- Carries a driver's seat through a hollow plastic lid onto the tank below, so that the lid isn't crushed.
- Datum: the seat bolt's axis, and the underside of the lid's top wall; depths count downward.
- Lid: top wall 5 mm thick, with the seat's M8 thread above it, 13 mm deep. The bottom wall, 40 to 45 mm down, has a 25 mm hole.
- Screw: M8 x 20 with a 14 mm button head, put in from below.
- Tank: flat polyethylene top, 54 mm down. Its rounded front edge starts 7 mm ahead of the axis.
- The post lifts off with the lid and lands on the tank again.
- Load: 500 N, when a 100 kg driver leans back on two posts.
- Damp; 300 a year, two per machine.

The post has to be a column and hold a screw head inside it, so it is a cup turned upside down. Its closed end, 6 mm thick, lies under the lid's top wall. The screw passes through both and still has 20 − 6 − 5 = 9 mm in the seat's thread. A 16 mm bore below takes the head and a hex key.

The length is 54 mm, from wall to tank. The outside is 24 mm, which slips through the lid's 25 mm hole.

The rim presses on polyethylene. Its ring of 23 by 16 mm has 214 mm², but a quarter of that, 52 mm², hangs over the tank's rounded edge. On the other 162 mm², 500 N gives 3.1 MPa on average and, as they lie off the axis, about 6 MPa at the edge. Polyethylene yields near 20 MPa, so it bears this. Acetal is hard enough for the screw, doesn't rust or swell, and is kind to the tank each time the lid closes. Turning from rod suits 300 a year; the edges are chamfered.

The part in CadQuery (millimetres):

```python
"""Rear seat post, drawn upside down: z counts downward from the underside of the lid's top wall."""

import cadquery as cq

SUMP_TOP = 698
LID_TOP = 757
LID_WALL = 5
SEAT_POST_D = 24
SEAT_POST_FLOOR = 6


CLEAR = {3: 3.4, 4: 4.5, 5: 5.5, 6: 6.6, 8: 9, 10: 11}


def seat_post(foot):
    """A cup under each bolt of the seat, which reaches through the lid and stands on the tank below."""
    r, long = SEAT_POST_D / 2, LID_TOP - LID_WALL - foot
    return (
        cq.Workplane("XY")
        .circle(r)
        .extrude(long)
        .faces("<Z or >Z")
        .edges()
        .chamfer(0.5)
        .cut(cq.Workplane("XY", origin=(0, 0, SEAT_POST_FLOOR)).circle(8).extrude(long - SEAT_POST_FLOOR))
        .cut(cq.Workplane("XY").circle(CLEAR[8] / 2).extrude(SEAT_POST_FLOOR))
    )


result = seat_post(SUMP_TOP)
```
